This is the outer race of a main bearing in a robot reducer. Two face each other in every unit, 6,000 a year. Measure from the case shoulder on which the ring stands.

- Case seat: 182 mm bore. A seal begins 20 mm from the shoulder.
- Balls: thirty-six of 12 mm on a 165 mm circle, centres at 8.5 mm. They push outwards and towards the shoulder at 40 degrees, and are put in from the open end.
- Ball cage: reaches down to 2.1 mm; its large rim is 176.4 mm across.
- Below the shoulder plane, 6 mm pins on a 153 mm circle and lobed discs must be kept from rising.
- A 143 mm neck turns inside the ring at the shoulder end.

The bearing pair is preloaded to 11 kN and carries 7,840 N of thrust and 2,156 Nm of tilting moment. It runs in grease.

Balls and pins both bear on this ring, so I choose 100Cr6, hardened through to 61 HRC. It is forged as a ring, turned, then ground outside, on the thick face and in the raceway.

The outside is 182.03 mm, 0.03 tight in the seat, and the width is 20 mm. The groove radius is 6.2 mm, a little over the ball's 6, with its centre shifted so that contact falls at 40 degrees towards the shoulder.

No load comes on the open side, so the groove runs out there to a thin lip of 177.6 mm bore. Balls can enter past it, and the cage's rim clears it.

At the shoulder a rib reaches in to 144 mm. The pins extend inwards to 147 mm, so it covers them fully, yet it clears the turning neck by 0.5 mm. The rib is 1.8 mm thick, which leaves 0.3 mm under the cage.

The model, in build123d:

```python
"""Outer ring."""

import math
from build123d import *

LEAD = 0.5  # chamfer on the outside at the open end; twice as much at the shoulder
SEAT_D = 182
RING_PRESS = 0.03  # of the outer rings in their seats
RING_D = SEAT_D + RING_PRESS
RING_W = 20
RING_LIP_D = 177.6
RIB_D = 144  # the rib keeps pins and discs in place
RIB_T = 1.8
RIB_FOOT_D = 161
BALL_D = 12
BALL_CIRCLE = 165
BALL_Z = 8.5
GROOVE_R = 6.2
GROOVE_ARC = 80
CONTACT_ANGLE = 40


def polar(radius, angle, centre=(0, 0)):
    return centre[0] + radius * math.cos(math.radians(angle)), centre[1] + radius * math.sin(math.radians(angle))


BALL_CENTRE = (BALL_CIRCLE / 2, BALL_Z)
OUTER_GROOVE = polar(GROOVE_R - BALL_D / 2, 180 - CONTACT_ANGLE, BALL_CENTRE)  # centre of the raceway's arc


def section(points):
    """Half a turned piece, ready to revolve about z."""
    with BuildSketch(Plane.XZ) as half:
        with BuildLine():
            for a, b in zip(points, points[1:] + points[:1]):
                if len(b) > 2:
                    RadiusArc(a[:2], b[:2], b[2])
                else:
                    Line(a[:2], b)
        make_face()
    return half.sketch


def outer_raceway():
    """From the thin lip over the groove to the rib's edge."""
    return [(RING_LIP_D / 2, RING_W), polar(GROOVE_R, 0, OUTER_GROOVE), (*polar(GROOVE_R, -GROOVE_ARC, OUTER_GROOVE), GROOVE_R),
            (RIB_FOOT_D / 2, RIB_T), (RIB_D / 2, RIB_T)]


r = RING_D / 2
with BuildPart() as ring:
    revolve(section([(RIB_D / 2, 0), (r - 2 * LEAD, 0), (r, 2 * LEAD), (r, RING_W - LEAD), (r - LEAD, RING_W), *outer_raceway()]), Axis.Z)

result = ring.part
```
